A survey quadcopter carries its battery and payload, 8 kg together, on a deck held by ten posts with M3 screws. From the aircraft's centre, with x towards the tail, the posts stand at (±39, ±22.5), (-114, ±21.5), (135, ±20) and (154, ±19.5) mm. A rubber pad of 184 x 35 mm, centred at x = 1, spreads the load, which rises from 80 to 190 N in a sharp climb; straps wrap round the deck and must not creep along it. Two battery leads, 6.3 mm thick and 11 mm apart, rise through the tail between x = 143 and 171 to a plug 22 mm wide. Propellers sweep to within 48 mm of the centre line. The deck should be light, and 1,000 are made a year.

Between the middle posts the deck is a beam of 78 mm span. At 80 N over the pad it carries 0.33 N m. I mill it from 3 mm 7075-T6, 55 mm wide, and pocket it from below to a 1 mm skin with 2.5 mm side walls at mid-span. That section has 27 mm⁴, so stress is 28 MPa, and 66 MPa at 190 N.

Ribs 2 mm wide separate the pockets, and the metal round each screw stays full thickness. The outline narrows ahead of and behind the middle, so a strap lies in a waist and can't slide past the wider parts.

At the tail a notch 25 mm wide runs forward to x = 128 and lets the leads and plug rise between two prongs, each held by two posts. The plate is anodised black.

The model, in CadQuery:

```python
"""Top plate."""

import cadquery as cq

M3_CLEAR = 3.2
TOP_T = 3
SKIN = 1
PLATE_POCKET_CORNER = 3
FRONT_POST, MID_POST, REAR_POST, TAIL_POST = (-114, 21.5), (39, 22.5), (135, 20), (154, 19.5)
TOP_POCKETS = [(-115, -99, 17.5), (-97, -70, 19), (-68, -45, 19), (-43, -34, 18), (-32, -12, 25), (-10, 10, 25), (12, 32, 25), (34, 43, 18), (45, 68, 20), (70, 91, 18), (93, 122, 18)]
TOP_OUTLINE = [(-118, 10, 3), (-122, 15, 2), (-122, 23, 3), (-116, 27, 4), (-108, 26, 5), (-100, 21.5, 6), (-68, 21.5, 8), (-52, 27.5, 8), (50, 27.5, 8), (58, 23.5, 6),
               (82, 23.5, 4), (87, 20.5, 4), (110, 20.5, 4), (117, 26, 4), (152, 25.5, 10), (165, 22, 5), (170, 12.5, 2), (128, 12.5, 3)]
TOP_SLOT = (104, 0, 18, 5)
TOP_VENTS = [(-90, y, 10, 4) for y in (-7, 7)]  # only their front ends stand out from under the pad
ROTORS = [("front left", -1, -1, -1, 82.5), ("front right", -1, 1, 1, 73.5), ("rear right", 1, 1, -1, 82), ("rear left", 1, -1, 1, 65)]


def outline(corners):
    """A closed wire through corners (x, y, radius)."""
    wire = cq.Wire.makePolygon([cq.Vector(x, y, 0) for x, y, _ in corners], close=True)
    for x, y, radius in corners:
        if radius:
            corner = cq.Vector(x, y, 0)
            vertex = min(wire.Vertices(), key=lambda v: (v.Center() - corner).Length)
            wire = wire.fillet2D(radius, [vertex])
    return wire


def both_sides(half):
    """A half outline on the +y side, completed by its mirror image."""
    return half + [(x, -y, r) for x, y, r in reversed(half)]


def four(x, y):
    return [(sx * x, sy * y) for _, sx, sy, _, _ in ROTORS]


def pair(x, y):
    return [(x, -y), (x, y)]


MID_POSTS = four(*MID_POST)
HOLDER_POSTS = pair(*TAIL_POST)
END_POSTS = pair(*FRONT_POST) + pair(*REAR_POST) + HOLDER_POSTS

plate = (
    cq.Workplane("XY")
    .add(outline(both_sides(TOP_OUTLINE)))
    .toPending()
    .extrude(TOP_T)
)

plate = plate.cut(
    cq.Workplane("XY").pushPoints(MID_POSTS + END_POSTS).circle(M3_CLEAR / 2).extrude(TOP_T)
)

for x, y, length, width in [TOP_SLOT] + TOP_VENTS:
    plate = plate.cut(cq.Workplane("XY").center(x, y).slot2D(length, width).extrude(TOP_T))

# Pockets along x, each leaving a floor of SKIN
for x0, x1, half in TOP_POCKETS:
    pocket = (
        cq.Workplane("XY")
        .center((x0 + x1) / 2, 0)
        .rect(x1 - x0, 2 * half)
        .extrude(TOP_T - SKIN)
        .edges("|Z")
        .fillet(PLATE_POCKET_CORNER)
    )
    plate = plate.cut(pocket)

result = plate
```
